- Links a walking toy's crank to its left hind leg, and turns the head on the way.
- Datum: the crank's axis, which the lobe's centre circles; x forward, z up, y outward from the toy's middle plane. Pin and ball are given in the middle of their swing.
- Lobe: nylon, 14 mm in diameter, from y 18.8 to 30.1, moving on a circle of 3 mm radius at 100 rpm. The front leg's plate closes it off at y 30.4.
- Hind leg's pin: acetal, 5 mm, at x -83.8, z 25, from about y 19 to 22, where it stands on a shoulder 8 mm in diameter.
- Head lever: a 4.6 mm acetal ball at x 6, z 24, y 20.5, on an arm of 20.5 mm that turns about an upright axis. It must swing about 15 degrees each way.
- The gearbox's face is at y 18.5 beside the front half of the rod. Farther back, a post at x -73, z 22 ends at y 19 and guides the rod.
- Two more posts of the gearbox stand through the rod's plane: one of 7.5 mm at x -26.5, z 18, and the front leg's guide, 6.7 mm, at x -11, z 18.
- Push and pull when the drive's clutch slips: 33 N in mid-swing, more near the ends of the swing; about 4 N at the ball.
- Light grease, no service. Yearly need: 100,000.

The head's swing is the hard part. The lobe moves the rod 3 mm fore and aft, which turns a 20.5 mm arm by less than 9 degrees. A slot that rises forward at 42 degrees adds the rod's rise and fall, and brings it to about 15. The slot is 4.8 mm wide for the ball.

The rod is flat, 2.5 mm thick and 7 mm wide, beside the gearbox. Over its 87 mm, such a strip would buckle sideways at about 32 N, just below the 33 N of mid-swing. A rib 2 mm thick and 5 mm high makes it some thirteen times stiffer that way, which leaves a reserve for the ends of the swing.

The gearbox's 7.5 mm post limits the rod's width. Near the top of its travel, a rod 7.6 mm wide would pass the post with less than 0.2 mm to spare, which the play in its bores and the moulding tolerances can use up. At 7 mm (ROD_W) it has almost 0.5 mm. That costs some 3% of the stiffness sideways, but a fifth of it up and down. There the rod buckles first, at about 260 N, which is still some eight times the force of mid-swing.

The big end is a sleeve 10.8 mm long with a 14.2 mm bore. Its play of 0.2 mm still lets the rod tilt by about 1 degree, or 1.6 mm at the small eye, so the gearbox's guide post and the shoulder of the hind leg's pin keep it in line there, with 0.3 mm of room on each side. The small eye has a 5.2 mm bore and 2.3 mm of wall.

It is injection moulded in acetal, which slides well on nylon and keeps its shape under repeated load. The hind leg's pin and the head lever's ball are acetal too, and dry acetal squeaks and wears on itself, so both must get grease as well as the lobe.

The part in build123d (millimetres):

```python
"""Connecting rod left. The origin is the big end's centre, on the toy's middle plane. x is forward, y up (the brief's z), and z points inward (against the brief's y)."""

import math
from itertools import pairwise
from build123d import *

RIB = 1.4
DRAFT = 0.5
NECK_X = 48
CRANK, HIP, LEVER = (42, 71), (-42, 78), 18  # the front legs' guides and the hind legs' levers stand LEVER above
TAIL_BALL = (-64.5, 104)
BALL_D = 4.6
LOBE_D = 14
LOBE_Y = (18.8, 30.1)
ROD_Y, ROD_W, ROD_RIB, LEVER_PIN = (19.3, 21.8), 7, (2, 5), 5  # a wider rod comes too near the gearbox's post
ROD_SHORT = 0.2
RUN = 0.2  # running clearance on a diameter
NECK_BALL_Z, SLOT_SLANT, SLOT_L = 95, 42, 10.4


def sin(degrees):
    return math.sin(math.radians(degrees))


def cos(degrees):
    return math.cos(math.radians(degrees))


def tan(degrees):
    return math.tan(math.radians(degrees))


def step(point, way, length):
    return point[0] + length * cos(way), point[1] + length * sin(way)


def spot(axis, point, depth):
    """A point of a view along that axis: "y" is the side view (x, z), "z" the plan (x, y), "x" the rear view (z, y)."""
    u, v = point[:2]
    return Vector({"x": (depth, v, u), "y": (u, depth, v), "z": (u, v, depth)}[axis])


def grown(points, by):
    """The corners of a polygon whose sides are moved out."""
    sides = [(b[0] - a[0], b[1] - a[1]) for a, b in pairwise((points[-1], *points, points[0]))]
    turn = math.copysign(1, sum(a[0] * b[1] - a[1] * b[0] for a, b in pairwise((*points, points[0]))))
    out = [Vector(v, -u).normalized() * turn for u, v in sides]
    return [tuple(Vector(p) + (a + b) * (by / (1 + a.dot(b))))[:2] for p, (a, b) in zip(points, pairwise(out))]


def slab(points, a, b, draft=DRAFT, grow=0, axis="y"):
    """A polygon drawn at depth a and run to depth b, widening by the draft."""
    near, far = ([spot(axis, p, depth) for p in grown(points, grow + abs(depth - a) * tan(draft))] for depth in (a, b))
    walls = [(near[i - 1], near[i], far[i], far[i - 1]) for i in range(len(points))]
    return Solid(Shell([Face(Wire.make_polygon(corners)) for corners in (near, far, *walls)]))


def post(at, d, a, b, draft=DRAFT, axis="y"):
    """A boss or hole of diameter d at depth a, widening by the draft toward depth b."""
    plane = Plane(spot(axis, at, a), z_dir=spot(axis, (0, 0), b - a))
    return Solid.make_cone(d / 2, d / 2 + abs(b - a) * tan(draft), abs(b - a), plane) if draft else Solid.make_cylinder(d / 2, abs(b - a), plane)


def lead_in(at, d, mouth, way, size=0.3, axis="y"):
    """The chamfer at the mouth of a hole that runs that way (1 or -1)."""
    return post(at, d - 0.2, mouth + way * (size + 0.1), mouth - way * 0.1, 45, axis)


def square(u0, u1, v0, v1):
    return (u0, v0), (u1, v0), (u1, v1), (u0, v1)


def web(at, way, start, end, thick=RIB):
    """The outline of a rib that runs away from a point."""
    return [step(step(at, way, length), way + 90, across) for length, across in square(start, end, -thick / 2, thick / 2)]


ROD_EYE = (HIP[0] - CRANK[0] + ROD_SHORT, HIP[1] + LEVER - CRANK[1])  # from the big end, with the legs in the middle of their swing
ROD_SLOT = (NECK_X - CRANK[0], NECK_BALL_Z - CRANK[1])
ROD_FORK = (HIP[0] - CRANK[0], TAIL_BALL[1] - CRANK[1])


def rod(neck):
    """The left rod has a slanted slot that swings the neck, the right one an upright slot that swings the tail. The front leg's plate keeps its hub on the lobe."""
    (inner, outer), hub, eye = ROD_Y, LOBE_D + 4, LEVER_PIN + RUN
    with BuildPart() as link:
        with BuildSketch(Plane.XY.offset(inner)):
            Circle(hub / 2)
            with Locations(ROD_EYE):
                Circle(LEVER_PIN / 2 + 2.4)
            SlotCenterPoint(Vector(ROD_EYE) / 2, (0, 0), ROD_W)
            if neck:
                SlotCenterPoint(Vector(ROD_SLOT) / 2, (0, 0), 9)
                with Locations(ROD_SLOT):
                    SlotCenterToCenter(SLOT_L, BALL_D + 4.6, SLOT_SLANT)
                    SlotCenterToCenter(SLOT_L, BALL_D + RUN, SLOT_SLANT, mode=Mode.SUBTRACT)
            else:
                with Locations(step(ROD_FORK, 90, -1.4)):
                    RectangleRounded(BALL_D + 6.4, 13.2, 2)
                with Locations(ROD_FORK):
                    RectangleRounded(BALL_D + RUN, BALL_D + 1.4, 1, mode=Mode.SUBTRACT)
            with Locations(ROD_EYE):
                Circle(eye / 2, mode=Mode.SUBTRACT)
        extrude(amount=outer - inner)
        add(post((0, 0), hub, outer, LOBE_Y[1], -DRAFT, "z"))
        add(slab(web((0, 0), math.degrees(math.atan2(*ROD_EYE[::-1])), hub / 2 - 1, math.hypot(*ROD_EYE) - LEVER_PIN - 1.5, ROD_RIB[0]), outer, outer + ROD_RIB[1], -DRAFT, axis="z"))  # against buckling
        add([post((0, 0), LOBE_D + RUN, inner, LOBE_Y[1], -DRAFT, "z"), lead_in((0, 0), LOBE_D + RUN, inner, 1, axis="z"), lead_in(ROD_EYE, eye, outer, -1, 0.5, "z")], mode=Mode.SUBTRACT)
    return link.part


result = rod(neck=True).mirror(Plane.XY)
```
